- Leads an arm's wires out of a drone's frame without chafing, and lines up four metal pieces while they are bolted together.
- Path along one axis, from the frame's inner face: a 10 mm wall, a 6.35 mm plate, a 25.4 mm hollow rail with thin walls, then the hinge block. All have 25 mm holes.
- The hinge's joint face crosses the axis 39.3 mm beyond the rail, tilted 36° from square. The arm swings there, so nothing may stick out of it.
- Wires: two of 5.5 mm and one of 3 mm, which bend at the joint when the arm folds. They share a braided sleeve across the joint.
- A 29 mm rubber seal is glued on at the inner end. Bolt heads begin 20 mm from the axis.
- Rain, −10 to +40 °C. Made 400 a year.

Sharp hole edges and a gap inside the rail call for one smooth, insulating tube through all four pieces. Printed PA12 is tough, doesn't conduct and needs no tool.

The outside is 24.8 mm, 0.2 mm under the holes: loose enough to push in, close enough to line them up for their bolts. But printing holds this diameter only to about ±0.3 mm, so a liner can come out at 25.1 mm and jam. Try each one in a 25 mm hole and sand down those that are tight. A 2 mm wall leaves a 20.8 mm bore for the three wires.

Length comes from the slanted joint face. At the tube's edge it is only 39.3 − 12.4 × tan 36° = 30.3 mm beyond the rail. The liner stops at 29 mm, so it stays inside the hinge block. From the flange's seat that makes 70.75 mm.

The flange is 29 mm across and 2 mm thick. It stops the liner against the inner wall, gives the seal its face and stays 5 mm clear of the bolt heads. Both ends of the bore are rounded, so that neither cuts the wires. Beyond the liner, about 10 mm of the hinge block's hole stays bare above and below them. The edge of that hole must be deburred, and the braided sleeve must reach back into the liner.

The model, in FreeCAD:

```python
"""Wire liner. Carries an arm's wires through end frame, leg plate, rail and fork, and lines these up for their bolts."""

import math

import FreeCAD as App
import Part
from FreeCAD import Vector

RAIL_W = 25.4
RAIL_OUT = 148
RAIL_IN = RAIL_OUT - RAIL_W
LEG_PLATE = 6.35
FRAME_X = RAIL_IN - LEG_PLATE
FRAME_END = 10
WIRE_HOLE = 25
LINER_WALL, LINER_FLANGE, LINER_IN_FORK = 2, 29, 29


def outline(corners):
    """A face in the XZ plane through corners (x, z) or (x, z, radius)."""
    spots = [Vector(c[0], 0, c[1]) for c in corners]
    ends, arcs = [], []
    for corner, before, here, after in zip(corners, spots[-1:] + spots, spots, spots[1:] + spots[:1]):
        if len(corner) == 2:
            ends.append((here, here))
            arcs.append(None)
            continue
        radius = corner[2]
        u, v = (before - here).normalize(), (after - here).normalize()
        half = u.getAngle(v) / 2
        start = here + u * (radius / math.tan(half))
        stop = here + v * (radius / math.tan(half))
        middle = here + (u + v).normalize() * (radius / math.sin(half) - radius)
        ends.append((start, stop))
        arcs.append(Part.Arc(start, middle, stop).toShape())

    edges = []
    for arc, here, after in zip(arcs, ends, ends[1:] + ends[:1]):
        if arc:
            edges.append(arc)
        edges.append(Part.LineSegment(here[1], after[0]).toShape())
    return Part.Face(Part.Wire(edges))


def turned(profile):
    """Revolves a profile of (radius, z) about Z."""
    return outline(profile).revolve(Vector(0, 0, 0), Vector(0, 0, 1), 360)


r, end = WIRE_HOLE / 2 - 0.1, RAIL_OUT - FRAME_X + FRAME_END + LINER_IN_FORK
liner = turned([(r - LINER_WALL, -LINER_WALL, 1.5), (LINER_FLANGE / 2, -LINER_WALL), (LINER_FLANGE / 2, 0), (r, 0), (r, end, 0.5), (r - LINER_WALL, end, 1.4)])

result = liner
Part.show(result)
```
